This is the lower deck of a quadcopter; the rest is built up on it. Origin at the middle of the four arms, about 11 mm noseward of the plate's own middle, x across, nose toward -y, sizes in mm.

- Four arms lie under it. Each takes an M3 press nut (for a 4.5 hole) at (±22.3, ±31.5), an M3 screw into a 5 mm post at (±12, ±42), and a tight 3 mm dowel at (±5.5, ±17).
- More M3 posts stand at (±18.7, -81) and (±12, 105).
- Circuit boards: M3 on a 30.5 square and M2 on a 20 square, both about the origin and about (0, 73).
- Two upright camera plates, 2 thick, stand at x ±10.5. Their tabs are 4 long at y -83.2 and 3 long at y -58.7.

At full thrust each arm pushes up on the plate's edge with about 235 N. Bare boards and antennas are close by. We need 2,000 a year.

Almost everything here is a hole pattern in one plane, so I rout it from 3 mm phenolic laminate, which insulates under the boards and does not screen the antennas.

The outline follows the holes. It is widest, 57.4 mm, over the arm roots, narrows to 39 mm beside the middle, and spreads again into lugs for the rear board square.

The hole sizes do the locating. Dowel holes are 2.97 mm, so a 3 mm pin presses in and fixes the arm's angle. Post holes are 3.1 mm and board holes 3.2 and 2.2 mm. The camera slots are 2.05 mm wide and run 0.6 mm past each tab end, because a round cutter cannot leave square corners.

A middle window and two at the nose take out weight. The 235 N at the arm roots needs a load test, as phenolic is no strong sheet.

CAD program (build123d, mm):

```python
"""Main plate."""

from build123d import *

MAIN_T = 3
SIDE_T = 2
M3_CLEAR, M3_CLOSE, M2_CLEAR = 3.2, 3.1, 2.2
NUT_AT, ARM_POST, NOSE_POST, TAIL_POST = (22.3, 31.5), (12, 42), (18.7, -81), (12, 105)
DOWEL_AT = (5.5, 17)
DOWEL_TIGHT = 2.97
PRESS_HOLE_D = 4.5
STACK_PITCH, SMALL_PITCH = 30.5, 20  # the two standard squares for FPV boards
BAY_Y = 73  # middle of the rear bay
NOSE_LOBE = [(10, -92, 1.5), (18.5, -91.5, 7), (24.5, -83, 8), (23, -75, 6), (18.3, -70.5, 3)]
TAIL_EAR = [(17.5, 104, 6), (15, 110.5, 5), (9, 114.5, 2.5), (6, 108, 4), (5, 100.3, 4)]
MAIN_OUTLINE = [(6.5, -78, 3), (7.5, -87.5, 2), *NOSE_LOBE, (18, -47, 4), (28.7, -36, 6), (28.7, -28, 6), (19.5, -12, 12), (19.5, 12, 12), (28.7, 28, 6), (28.7, 36, 6),
                (21.3, 47, 4), (21.3, 57, 6), (13.8, 66, 5), (13, 82, 3), (23, 91.5, 4), (16.5, 98.5, 2), *TAIL_EAR]
MAIN_WINDOWS = [[(1.5, -62, 1), (1.5, -72.5, 1), (7.5, -72.5, 1), (7.5, -55, 1)]]
CENTRE_WINDOW = [(0, -14, 3), (6.5, -7, 3), (6.5, 7, 3), (0, 14, 3), (-6.5, 7, 3), (-6.5, -7, 3)]
CAMERA_W = 19
TABS = [(-83.2, 4), (-58.7, 3)]  # y of the middle, length
TAB_PLAY = 0.05
SLOT_R, SLOT_OVER = 0.8, 0.6  # a slot runs on past its tab until its round corners touch the tab's
ROTORS = {  # side, end, sense seen from above (1 is anticlockwise), angle of one blade
    "rear right": (-1, 1, -1, 1.5), "front right": (-1, -1, 1, 92), "front left": (1, -1, -1, 98.5), "rear left": (1, 1, 1, 62)}
CORNERS = [(side, end) for side, end, _, _ in ROTORS.values()]


def four(x, y):
    return [(side * x, end * y) for side, end in CORNERS]


def pair(x, y):
    return [(-x, y), (x, y)]


def square(pitch, y=0):
    return [(u, y + v) for u, v in four(pitch / 2, pitch / 2)]


def flipped(corners):
    return [(-x, y, r) for x, y, r in reversed(corners)]


def rounded(corners, plane=Plane.XY):
    """A face through corners (x, y, radius)."""
    with BuildSketch(plane, mode=Mode.PRIVATE) as sketch:
        with BuildLine():
            FilletPolyline(*[c[:2] for c in corners], radius=[c[2] for c in corners], close=True)
        make_face()
    face = sketch.sketch.face()
    return face if face.normal_at().dot(plane.z_dir) > 0 else -face


def tab_slots():
    with BuildSketch(mode=Mode.PRIVATE) as slots:
        for y, length in TABS:
            with Locations(*pair((CAMERA_W + SIDE_T) / 2, y)):
                RectangleRounded(SIDE_T + TAB_PLAY, length + 2 * SLOT_OVER, SLOT_R)
    return slots.sketch


POSTS = [*four(*ARM_POST), *pair(*NOSE_POST), *pair(*TAIL_POST)]

with BuildPart() as plate:
    extrude(rounded(MAIN_OUTLINE + flipped(MAIN_OUTLINE)), MAIN_T)
    for window in [CENTRE_WINDOW, *MAIN_WINDOWS, *map(flipped, MAIN_WINDOWS)]:
        extrude(rounded(window), MAIN_T, mode=Mode.SUBTRACT)
    extrude(tab_slots(), MAIN_T, mode=Mode.SUBTRACT)
    with Locations(*POSTS):
        Hole(M3_CLOSE / 2)
    with Locations(*square(STACK_PITCH), *square(STACK_PITCH, BAY_Y)):
        Hole(M3_CLEAR / 2)
    with Locations(*square(SMALL_PITCH), *square(SMALL_PITCH, BAY_Y)):
        Hole(M2_CLEAR / 2)
    with Locations(*four(*NUT_AT)):
        Hole(PRESS_HOLE_D / 2)
    with Locations(*four(*DOWEL_AT)):
        Hole(DOWEL_TIGHT / 2)

result = plate.part
```
